Design the cover that protects the encoder at the back of a servo motor, in oily, dusty air at IP65. Everything is seen from the rear, and heights are from the housing's rear face. That face is a 128.7 mm square with flats 81.7 mm wide, corners cut back to a 127.7 mm circle, and a round 118 mm opening, a little wider behind each flat. Four notches for bolt heads, at 59° anticlockwise from the right and every 90°, leave only 2.5 mm of the face beside the opening.

The encoder and its looped harness stand 15.5 mm high within a 96 mm circle on the shaft's axis. Four M4 threads lie on a 135 mm circle, at 31° anticlockwise from the right and every 90°. A 1.5 mm rubber gasket goes between, and should be squeezed to 1.2 mm.

The cover also carries the encoder socket, which faces up, 65 mm above the axis, 31.5 mm to the right and 10 mm high. The socket has a 16.5 mm square plate, M2 screws at 12 mm pitch and an 11 mm neck, 7 mm long. The harness plug, 8.6 mm across its corners, must pass through below it. The cover must be earthed through its screws. Yearly need: 10,000.

Thin walls, a dome and a socket tower in one piece, 10,000 times a year, point to pressure die casting in A380. One slide forms the tower's wire way. It is 12 mm wide at the top and narrows with its draft to a little over 10 mm, so the 8.6 mm plug still passes.

The dome has 3 mm walls, and its ceiling stands 19.2 mm above the housing, 3.7 mm clear of the harness plug. A lip, 116.8 mm across where it enters the opening, guides the cover on with 0.6 mm of play all round. The screws in their 4.5 mm holes then place it within about 0.3 mm, and the dome leaves over 1 mm round the harness.

Feet 1.2 mm high round the screws stand directly on the housing. They set the gasket's squeeze, however hard the screws are tightened.

The tower's top is milled flat for the socket's seal and tapped M2. The four screw seats are milled 0.3 mm deep and left bare of paint, so that the screws earth the cover.

CAD program (build123d, mm):

```python
"""Rear cover, seen from the rear: X to the right and Y up from the shaft's axis, Z away from the motor.

z = 0 is the underside of the plate, 1.2 mm above the housing's rear face. A size named *_Z is a depth behind the
motor's mounting face, which lies 138 mm in front of the housing's rear face.
"""

import math
from build123d import *

SIDE = 130
FLANGE_T = 12
TIE_PCD = 135
TIE_ANGLE = 31
STOCK, CAST_R, DIE_STOCK, DIE_CAST_R = 1, 1.5, 0.75, 0.6  # the housing's machining stock, the fillet at the dome's foot, the cover's own stock, its small fillets
LEAD_IN = 0.5
DRAFT = 1.5
LONG_DRAFT = 0.7
PITCH = {2: 0.4, 3: 0.5, 4: 0.7, 6: 1}
CLEAR = {2: 2.4, 3: 3.4, 4: 4.5, 6: 6.6}
DRILL_POINT = 140
FRAME_L, LAND_W, LAND_R, WAIST_D, WAIST_R = 73, 83, 4, 129, 5
SPOT_H = 0.3
HOUSING_L = 53
ROOM_D = 118
COVER_T, TOWER_X, TOWER_W, TOWER_L, DOME_D, DOME_H, DOME_R = 5, 31.5, 18, 18, 105, 21, 3
SOCKET_Z = 148
SOCKET_PITCH = 12
GASKET_GAP = 1.2
FOOT_D = 8
DOME_WALL, LIP_H, LIP_PLAY, COVER_SPOT_D = 3, 2.4, 0.35, 8
TOWER_BORE, TOWER_FOOT, SOCKET_THREAD = 12, 26, 5  # at its foot the bore is 10.4, and the harness plug 8.6 across its corners
HALF = SIDE / 2
HOUSING_Z = FLANGE_T + FRAME_L
ENCODER_Z = HOUSING_Z + HOUSING_L
COVER_Z = ENCODER_Z + GASKET_GAP
MIN_Z = (Align.CENTER, Align.CENTER, Align.MIN)


def slope(length, degrees):
    return length * math.tan(math.radians(degrees))


def polar(radius, degrees):
    return radius * math.cos(math.radians(degrees)), radius * math.sin(math.radians(degrees))


def circle_of(pcd, count, start=0):
    return [polar(pcd / 2, start + k * 360 / count) for k in range(count)]


def half_section(*corners):
    """A profile to revolve about Z, from corners (radius, z) or (radius, z, fillet)."""
    with BuildSketch(Plane.XZ) as section:
        Polygon(*[corner[:2] for corner in corners], align=None)
        for r, z, radius in [corner for corner in corners if len(corner) == 3]:
            fillet(section.vertices().sort_by_distance((r, z))[0], radius)
    return section.sketch


def edges_at(builder, z, within=SIDE):
    """The edges that lie at one height, no further than `within` from the axis."""
    level = builder.edges().filter_by(lambda edge: all(abs(edge.position_at(t).Z - z) < 0.001 for t in (0, 0.5, 1)))
    return level.filter_by(lambda edge: math.hypot(*tuple(edge.position_at(0.5))[:2]) < within)


def tap_drill(size, thread):
    """Diameter and full depth of the drill under a blind thread."""
    return size - PITCH[size], thread + 2.5 * PITCH[size]


def tapped_hole(size, thread):
    """A blind tapped hole that goes down from z = 0."""
    d, depth = tap_drill(size, thread)
    with BuildPart() as hole:
        revolve(half_section((0, 0), (size / 2, 0), (size / 2, -thread), (d / 2, -thread), (d / 2, -depth),
                             (0, -depth - slope(d / 2, 90 - DRILL_POINT / 2))), Axis.Z)
    return hole.part


def body_outline(inset=0):
    """The square body with its four channels for the mounting bolts."""
    with BuildSketch() as outline:
        Rectangle(SIDE - 2 * inset, LAND_W - 2 * inset)
        Rectangle(LAND_W - 2 * inset, SIDE - 2 * inset)
        Circle(WAIST_D / 2 - inset)
        fillet(outline.vertices().filter_by(lambda v: Vector(v).length < HALF), WAIST_R + inset)
        fillet(outline.vertices().group_by(lambda v: round(Vector(v).length))[-1], LAND_R - inset)
    return outline.sketch


REAR_INSET = slope(HOUSING_L + STOCK, LONG_DRAFT)
TOWER_TOP = Plane((TOWER_X, HALF, SOCKET_Z - COVER_Z), x_dir=(-1, 0, 0), z_dir=(0, 1, 0))


def tower_core(above):
    """The cored way for the encoder's wires, from a height above the tower down into the dome."""
    with BuildPart() as core:
        with BuildSketch(TOWER_TOP.offset(above)):
            Circle(TOWER_BORE / 2 + slope(above, DRAFT))
        extrude(amount=TOWER_FOOT - HALF - above, taper=DRAFT)
    return core.part


def cover_casting():
    lip_r, ceiling = ROOM_D / 2 - LIP_PLAY, DOME_H - DOME_WALL
    with BuildPart() as casting:
        extrude(body_outline(REAR_INSET), amount=COVER_T, taper=2)
        revolve(half_section((0, 0), (DOME_D / 2 + slope(DOME_H, 2), 0), (DOME_D / 2, DOME_H, DOME_R), (0, DOME_H)), Axis.Z)
        fillet(edges_at(casting, COVER_T, within=DOME_D / 2 + 2), CAST_R)
        with BuildSketch():
            with Locations((TOWER_X, HALF + DIE_STOCK)):
                RectangleRounded(TOWER_W, HALF - TOWER_FOOT + 5, 1.5, align=(Align.CENTER, Align.MAX))
        extrude(amount=TOWER_L, taper=DRAFT)
        # lip that guides it into the housing, room for the encoder
        revolve(half_section((lip_r, 0), (lip_r - LEAD_IN, -LIP_H), (lip_r - DOME_WALL + 0.2, -LIP_H), (lip_r - DOME_WALL, 0)), Axis.Z)
        fillet(edges_at(casting, 0, within=ROOM_D / 2), DIE_CAST_R)
        revolve(half_section((0, 0), (DOME_D / 2 - DOME_WALL + slope(ceiling, 2.5), 0), (DOME_D / 2 - DOME_WALL, ceiling, 1.5), (0, ceiling)),
                Axis.Z, mode=Mode.SUBTRACT)
        add(tower_core(1), mode=Mode.SUBTRACT)
        # feet round the screws stand on the housing and leave the gasket its squeezed height
        with Locations([(x, y, -GASKET_GAP) for x, y in circle_of(TIE_PCD, 4, TIE_ANGLE)]):
            Cone(FOOT_D / 2 - 0.1, FOOT_D / 2, GASKET_GAP, align=MIN_Z)
            Cone(CLEAR[4] / 2 + 0.4, CLEAR[4] / 2, GASKET_GAP + COVER_T, align=MIN_Z, mode=Mode.SUBTRACT)
    return casting.part


with BuildPart() as cover:
    add(cover_casting())
    with Locations(TOWER_TOP):
        Box(2 * TOWER_W, 2 * TOWER_L, 1, align=MIN_Z, mode=Mode.SUBTRACT)
        with GridLocations(SOCKET_PITCH, SOCKET_PITCH, 2, 2):
            add(tapped_hole(2, SOCKET_THREAD), mode=Mode.SUBTRACT)
    with Locations([(x, y, COVER_T - SPOT_H) for x, y in circle_of(TIE_PCD, 4, TIE_ANGLE)]):  # bare seats, through which the screws earth it
        Cylinder(COVER_SPOT_D / 2, SPOT_H, align=MIN_Z, mode=Mode.SUBTRACT)

result = cover.part
```
